- Keeps rain, dust and sun off the sliding part and upper joint of a leg that changes length outdoors, −20 to 50 °C. Grease inside.
- Datum: lower end of the lower seat; lengths run along the leg.
- Lower seat: 49 mm round, 0 to 10 mm, above a 58 mm flange.
- Upper seat: 49 mm round, 195.4 to 205.4 mm at mid-stroke.
- Motion: the upper seat moves ±12 mm along the leg and tilts up to 8° each way.
- Inside: a ram 43 mm across slides along the axis.
- Outside: 65 mm across is free; a skirt stands close to the upper end.
- Fitted over a 56 mm foot, and pushed back for greasing.
- The leg is vented, so there is no lasting pressure.
- 150 a year.

The cover must follow 24 mm of stroke, and pass over a 56 mm foot to seats of 49 mm. That calls for rubber: the narrowest bore, 47 mm, stretches by 56 / 47, or 19%. Chloroprene stands both weather and grease. At 150 a year I compression-mould it over a core, from which it strips by about the same stretch.

- **Folds:** 21 folds share the stroke, so each 8.8 mm fold changes by 12 / 21 = 0.6 mm. The walls bend and hardly stretch, and the upper folds take the tilt.
- **Diameters:** 47 mm at the roots leaves 2 mm each side of the ram. The crests reach about 61 mm, inside the 65 mm allowed.
- **Wall:** 1.2 to 1.5 mm on the flanks, even enough to flex alike all along. The crests are rounded outside.
- **Cuffs:** plain, 10 mm long, with a 48.7 mm bore. They grip the seats lightly until a band clamp squeezes them tight.

CAD program (CadQuery, mm):

```python
"""Bellows."""

import cadquery as cq

BASE_T = 25
RING_Z = 293
FOOT_R = 226
FOOT_OFF = 30.5
FOOT_RISE = 19
SEAT_D, SEAT_L = 49, 10  # under the rubber cuffs
UPPER_FOOT = cq.Location((0, 0, 0), (0, 0, 1), 60) * cq.Location((FOOT_R, -FOOT_OFF, RING_Z - FOOT_RISE))
SPAN = cq.Vector(*UPPER_FOOT.toTuple()[0]) - cq.Vector(FOOT_R, FOOT_OFF, BASE_T + FOOT_RISE)
FLANGE_TOP = 82.5
RUBBER_T = 1.2
CREST_R = 1
SQUEEZE = 0.3
BELLOWS_D, BELLOWS_BORE, BELLOWS_FOLDS, BELLOWS_L = 61, 47, 21, SPAN.Length - FLANGE_TOP
CUFF_R = (SEAT_D - SQUEEZE) / 2
length = BELLOWS_L
outside = BELLOWS_D
bore = BELLOWS_BORE
folds = BELLOWS_FOLDS

pitch = (length - 2 * SEAT_L) / folds


def skin(cuff, root, crest, *flat):
    radii = [cuff, *[crest, root] * (folds - 1), crest, cuff]
    return [(cuff, 0), *[(r, SEAT_L + k * pitch / 2 + dz) for k, r in enumerate(radii) for dz in flat], (cuff, length)]


points = [
    *skin(CUFF_R + RUBBER_T, bore / 2 + RUBBER_T, outside / 2 + CREST_R, 0),
    *skin(CUFF_R, bore / 2, outside / 2 - 2 * RUBBER_T, -RUBBER_T / 2, RUBBER_T / 2)[::-1],
]
wall = cq.Sketch().polygon([*points, points[0]]).vertices(">X").fillet(CREST_R)

sleeve = cq.Workplane("XZ").placeSketch(wall).revolve(360, (0, 0, 0), (0, 1, 0))

result = sleeve
```
